Please design the pinion that goes on a small motor's shaft and drives three nylon planets in a toy gearbox. From the motor's front face, the 2 mm shaft is round for 2.5 mm, then has a flat that leaves 1.7 mm across, and ends at 8 mm. The planets fill 2.4 to 6.4 mm from that face. A fixed wall ends at 2.0 mm and a slower plate begins at 6.6 mm; touch neither.

The planets have 18 teeth of module 0.5 at 25 degrees, on a 6.75 mm radius, shifted inward by 0.25 modules. The motor turns at 8,000 rpm and may stall at up to 5 mN·m. Once on, it stays on for good, without glue, and its position along the shaft must not depend on the worker. 60,000 a year.

6.75 mm is half of 0.5 × (18 + z), so z is 9. So few teeth would be undercut at 25 degrees, unless shifted out by at least 0.2 modules; 0.25 does it and matches the planets.

The bore is D-shaped, so the flat takes a stall and the press fit only has to hold the pinion in place. It is 0.06 mm under the shaft.

The step where the flat begins sets the position: the worker presses until the D stops there. Beyond it the bore opens to clear the round shaft for the last 0.3 mm. That puts the 4.2 mm long pinion from 2.2 to 6.4 mm, across the planets' whole width and 0.2 mm from wall and plate.

About 0.75 mm of wall is left under the teeth. Acetal fills that, bears the press fit and runs well on nylon. The far end has a lead-in for meshing. It's injection moulded, gated on one face.

The part in build123d (millimetres):

```python
"""Sun pinion. z = 0 is its far end, 6.4 mm from the motor's front face, and z points toward the motor."""

from functools import cache
from math import acos, cos, degrees, pi, radians, sin, tan
from build123d import *

DRAFT = 0.6
LEAD_IN = 0.4
BACKLASH, DEDENDUM = 0.4, 1.4  # defaults of spur(); this pinion has its own values
SUN_TEETH = 9
FINE_MODULE, FINE_ANGLE, FINE_BACKLASH, SHIFT = 0.5, 25, 0.12, 0.25  # the suns are shifted out, planets and rings in
PLANET_WIDTH = 4
CARRIER_THICK = 2.5
END_PLAY = 0.2
STAGE = CARRIER_THICK + PLANET_WIDTH + 3 * END_PLAY
RING_FLOOR = 2
SHAFT = 2
SHAFT_FLAT = 1.7
SHAFT_STEP = 2.5
SHAFT_GRIP = 0.06
SUN_SEAT = STAGE + RING_FLOOR - SHAFT_STEP - CARRIER_THICK - END_PLAY  # the pinion is pressed on up to the step of the shaft's flat
SUN_WIDTH = PLANET_WIDTH + END_PLAY


def outline(*points):
    area = sum(a[0] * b[1] - a[1] * b[0] for a, b in zip(points, points[1:] + points[:1]))
    with BuildSketch() as sketch:
        Polygon(*(points if area > 0 else points[::-1]), align=None)
    return sketch.sketch


def polar(radius, angle):
    return radius * cos(radians(angle)), radius * sin(radians(angle))


def prism(sketch, start, end, draft=DRAFT, mode=Mode.ADD, plane=Plane.XY):
    """Extrudes a sketch from height start to end over a plane, narrowing by the draft as it goes."""
    solid = extrude(sketch, amount=abs(end - start), taper=draft, mode=Mode.PRIVATE)
    solid = solid.mirror(Plane.XY) if end < start else solid
    return add(solid.moved(plane.location * Pos(Z=start)), mode=mode)


def turned(*profile, mode=Mode.ADD, plane=Plane.XY):
    """Revolves a profile of (radius, height) about a plane's normal."""
    solid = revolve(Plane.XZ * outline(*profile), Axis.Z, mode=Mode.PRIVATE)
    return add(solid.moved(plane.location), mode=mode)


def slope(length, angle=DRAFT):
    return length * tan(radians(angle))


def involute(module, teeth, backlash, angle):
    """Half a tooth's thickness, in degrees, at a radius."""
    pitch = module * teeth / 2
    base, roll = pitch * cos(radians(angle)), lambda a: tan(a) - a
    return lambda radius: degrees((pi * module - backlash) / (4 * pitch) + roll(radians(angle)) - roll(acos(min(base / radius, 1))))


def toothed(teeth, flank):
    """A gear's outline from three (radius, half angle) points of a flank, root first; a tooth points along x."""
    with BuildSketch() as sketch:
        with BuildLine():
            for k in range(teeth):
                middle, step = 360 * k / teeth, 360 / teeth
                rising, falling = [polar(r, middle - a) for r, a in flank], [polar(r, middle + a) for r, a in flank[::-1]]
                ThreePointArc(*rising)
                Line(rising[-1], falling[0])
                ThreePointArc(*falling)
                Line(falling[-1], polar(flank[0][0], middle + step - flank[0][1]))
        make_face()
    return sketch.sketch


@cache
def spur(module, teeth, backlash=BACKLASH, angle=20, tip=1, root=DEDENDUM, size=1):
    half, pitch = involute(module, teeth, backlash, angle), module * teeth / 2
    return toothed(teeth, [(r * size, half(r)) for r in (pitch - root * module, pitch, pitch + tip * module)])


def shaft_section(over=0):
    with BuildSketch() as sketch:
        Circle((SHAFT + over) / 2)
        with Locations((SHAFT_FLAT + over / 2 - 1.5 * SHAFT, 0)):
            Rectangle(2 * SHAFT, 2 * SHAFT, mode=Mode.INTERSECT)
    return sketch.sketch


def fine_gear(teeth, shift, addendum, dedendum=1.25, backlash=FINE_BACKLASH):
    return spur(FINE_MODULE, teeth, backlash - 4 * slope(shift * FINE_MODULE, FINE_ANGLE), FINE_ANGLE, addendum + shift, dedendum - shift)


def end_chamfer(diameter, z, way, size=LEAD_IN):
    """Breaks the tips of teeth, or the rim of a pin, at the end face z."""
    turned((diameter / 2 - size, z), (diameter / 2 + 0.1, z), (diameter / 2 + 0.1, z + way * (size + 0.1)), mode=Mode.SUBTRACT)


def sun(start, end):
    """A sun's teeth, with a lead-in at their lower end."""
    prism(fine_gear(SUN_TEETH, SHIFT, 0.8), start, end, 0)
    end_chamfer(FINE_MODULE * (SUN_TEETH + 2 * (0.8 + SHIFT)), start, 1, 0.6)


with BuildPart() as piece:
    sun(0, SUN_WIDTH)
    prism(shaft_section(-SHAFT_GRIP), 0, SUN_WIDTH, 0, Mode.SUBTRACT)
    turned((0, SUN_SEAT), (SHAFT / 2 + 0.05, SUN_SEAT), (SHAFT / 2 + 0.2, SUN_WIDTH), (0, SUN_WIDTH), mode=Mode.SUBTRACT)

result = piece.part
```
